Four of these posts carry a robot arm at working height between a foot plate and a top plate.

- The plates' inner faces are 800 mm apart.
- The posts stand on a 100 mm square, centre to centre, and must leave a gap between them.
- Both plates are 12 mm thick and take M8 x 30 countersunk screws, two to each post end. These lie on a diagonal of the post, 22.5 mm from its middle in both directions. The diagonal differs from corner to corner.
- The arm tips the stand with up to 200 N m, from any side.
- The shop has no welding.
- 8,000 a year, all alike.

With no welding, the post should be a stock section that already has material where the screws go. A 90 x 90 mm strut profile has four solid cores at 22.5 mm from its middle and leaves 10 mm between neighbours. It is 6063-T6, bought in bars and sawn to 800 mm, so it needs no tool of ours.

Strength is no issue. The moment of 200 N m loads a post most when it tips the stand toward a corner, as two opposite posts then take it alone. Each bears 200 / (0.1 × √2) = 1,414 N, which even on the 1,780 mm² or so left at the threaded ends is 0.8 MPa.

All four cores are threaded M8 at both ends, though each end uses only two. That way a post fits any corner, either way up and at any quarter turn. Threads in the same two cores at both ends would also make one post for all corners, with half the tapping, but the fitter would have to turn each post to suit its corner. A screw of 30 mm through a 12 mm plate enters by 18 mm, so the thread is 20.5 mm deep.

CAD program (CadQuery, mm):

```python
"""Stand post."""

import cadquery as cq

PITCH = {2: 0.4, 2.5: 0.45, 3: 0.5, 4: 0.7, 5: 0.8, 6: 1, 8: 1.25}  # ISO 261
TOP_PLATE = (200, 200, 12)
PROFILE = 90
PROFILE_PITCH = 45
PROFILE_LENGTH = 800  # brings the base up to just under the rim of a floor fryer


def thread_depth(size, engaged):
    return engaged + 2 * PITCH[size]


def drill_depth(size, engaged):
    return engaged + 3.6 * PITCH[size]


def tapped(body, face, places, size, engaged):
    """A blind thread for a screw that enters so far."""
    for d, depth in (
        (size, thread_depth(size, engaged)),
        (size - PITCH[size], drill_depth(size, engaged)),
    ):
        body = body.faces(face).workplane(origin=(0, 0, 0)).pushPoints(places).hole(d, depth)
    return body


PROFILE_CORES = [(x * PROFILE_PITCH / 2, y * PROFILE_PITCH / 2) for x in (-1, 1) for y in (-1, 1)]
STAND_SCREW = (8, 30)


def quarter(points, k):
    for _ in range(k):
        points = [(-y, x) for x, y in points]
    return points


def profile_outline():
    """Outline and voids of the strut profile: two T-slots a side, four cores on webs."""
    h = PROFILE / 2
    slot = [(-5, 0), (-5, 3), (-10, 3), (-10, 10), (-4, 16), (4, 16), (10, 10), (10, 3), (5, 3), (5, 0)]
    side = [(2 - h, -h), *[(at + x, y - h) for at in (-PROFILE_PITCH / 2, PROFILE_PITCH / 2) for x, y in slot], (h - 2, -h)]
    corner = [(35, -42.5), (41, -42.5), (42.5, -41), (42.5, -35), (35, -35)]
    cross = [(-16, -16), (-16, -28), (-10, -34), (-10, -42.5), (10, -42.5), (10, -34), (16, -28)]
    return [p for k in range(4) for p in quarter(side, k)], [[p for k in range(4) for p in quarter(cross, k)], *(quarter(corner, k) for k in range(4))]


def make_stand_post():
    outline, voids = profile_outline()
    profile = cq.Workplane("XY").polyline(outline).close()
    for void in voids:
        profile = profile.polyline(void).close()
    post = profile.extrude(PROFILE_LENGTH)
    for end in (">Z", "<Z"):
        post = tapped(post, end, PROFILE_CORES, STAND_SCREW[0], STAND_SCREW[1] - TOP_PLATE[2])
    return post


result = make_stand_post()
```
